The motor of a small centrifuge must float in soft dampers, and this bracket joins the two. Origin: centre of the motor's front face, z up; mm.

- Motor: 75 g, a can 27.7 across and 37.8 long below the face, its edge there rounded to 0.9 radius. The face has a 10 mm boss and two M2.5 holes at x ±8, for screws 4 long.
- Dampers: four, at x ±20, y ±25.5, mid-height z -19.5. Each has a groove 12 across at its bottom and 1.2 wide, between flanges 15 across.
- The bracket passes a round hole of 19.4 radius in the deck at z -12.5 to -14.7. Above it a conical cover narrows to 18 radius at z 1.8. The drive sways 1.4 mm sideways and must touch neither.
- Load: a user pulls the rotor upward off the motor with 14 N; stall torque is 36 N mm.
- Damp air. 30,000 a year.

A motor held by its face and dampers 19.5 mm lower call for a hat: a crown on the face, two legs down past the can, and a foot on each side. One strip of sheet gives that, so it is stamped in a progressive die from DC01 steel, 1.2 mm thick to suit the dampers' grooves, and zinc plated.

The crown is a 24 mm disc with a 10.2 mm hole that centres on the boss, and two 2.8 mm screw holes. The legs are 12 mm wide and pass the can with 0.45 mm to spare. Their outer corners lie at 16.6 mm radius, so the deck's hole stays 2.8 mm away, twice the sway.

Each foot has round ends and two 12 mm holes, with 2.5 mm of metal round them and about 10 mm to the bend, so bending doesn't distort them. A 14 N pull puts 7 N × 10.6 mm on each leg's bend: 74 / (12 × 1.2² / 6) ≈ 26 MPa.

The model, in FreeCAD:

```python
"""Motor plate. A hat that carries the motor on its crown and hangs in four dampers. Its origin is the motor's face."""

import FreeCAD as App
import Part
from FreeCAD import Vector

WALL = 2.2
DECK_ROWS = [(24, 49.5, 81.5, 57), (45, 34, 70.5, 53)]
DECK_Z = DECK_ROWS[1][0]
CEILING_Z = DECK_Z - WALL
MOTOR_Z = 57.5
MOTOR_SCREW_X = 8
MOTOR_BOSS_D = 10
PLATE_T, PLATE_R, PLATE_TOP_R, LEG_W, LEG_Y = 1.2, 1.2, 12, 12, 14.3
PLATE_HOLES = [((0, 0), MOTOR_BOSS_D + 0.2), ((MOTOR_SCREW_X, 0), 2.8), ((-MOTOR_SCREW_X, 0), 2.8)]
MOUNT_X, MOUNT_Y, MOUNT_HOLE, MOUNT_RIM = 20, 25.5, 12, 8.5
MOUNTS = [(sx * MOUNT_X, sy * MOUNT_Y) for sx in (1, -1) for sy in (1, -1)]
POST_L = 9.6
MOUNT_Z = CEILING_Z - POST_L / 2

foot_z = MOUNT_Z - MOTOR_Z - PLATE_T / 2
section = [(0, 0), (LEG_Y, 0), (LEG_Y, foot_z), (MOUNT_Y, foot_z), (MOUNT_Y, foot_z + PLATE_T),
           (LEG_Y + PLATE_T, foot_z + PLATE_T), (LEG_Y + PLATE_T, PLATE_T), (0, PLATE_T), (0, 0)]
leg = Part.Face(Part.makePolygon([Vector(-LEG_W / 2, y, z) for y, z in section])).extrude(Vector(LEG_W, 0, 0))
for (y, z), r in (((LEG_Y, 0), 0), ((LEG_Y + PLATE_T, foot_z + PLATE_T), 0), ((LEG_Y, foot_z), PLATE_T), ((LEG_Y + PLATE_T, PLATE_T), PLATE_T)):
    corner = Vector(0, y, z)
    leg = leg.makeFillet(PLATE_R + r, [e for e in leg.Edges if e.CenterOfMass.distanceToPoint(corner) < 0.001])

y0, y1 = MOUNT_Y - MOUNT_RIM, MOUNT_Y + MOUNT_RIM
slot = Part.Wire([
    Part.LineSegment(Vector(-MOUNT_X, y0, foot_z), Vector(MOUNT_X, y0, foot_z)).toShape(),
    Part.Arc(Vector(MOUNT_X, y0, foot_z), Vector(MOUNT_X + MOUNT_RIM, MOUNT_Y, foot_z), Vector(MOUNT_X, y1, foot_z)).toShape(),
    Part.LineSegment(Vector(MOUNT_X, y1, foot_z), Vector(-MOUNT_X, y1, foot_z)).toShape(),
    Part.Arc(Vector(-MOUNT_X, y1, foot_z), Vector(-MOUNT_X - MOUNT_RIM, MOUNT_Y, foot_z), Vector(-MOUNT_X, y0, foot_z)).toShape(),
])
foot = Part.Face(slot).extrude(Vector(0, 0, PLATE_T))

half = leg.fuse(foot).removeSplitter()
plate = half.fuse(half.mirror(Vector(0, 0, 0), Vector(0, 1, 0))).removeSplitter()
plate = plate.fuse(Part.makeCylinder(PLATE_TOP_R, PLATE_T)).removeSplitter()
for (x, y), d in PLATE_HOLES + [(place, MOUNT_HOLE) for place in MOUNTS]:
    plate = plate.cut(Part.makeCylinder(d / 2, PLATE_T - foot_z + 2, Vector(x, y, foot_z - 1)))

result = plate
Part.show(result)
```
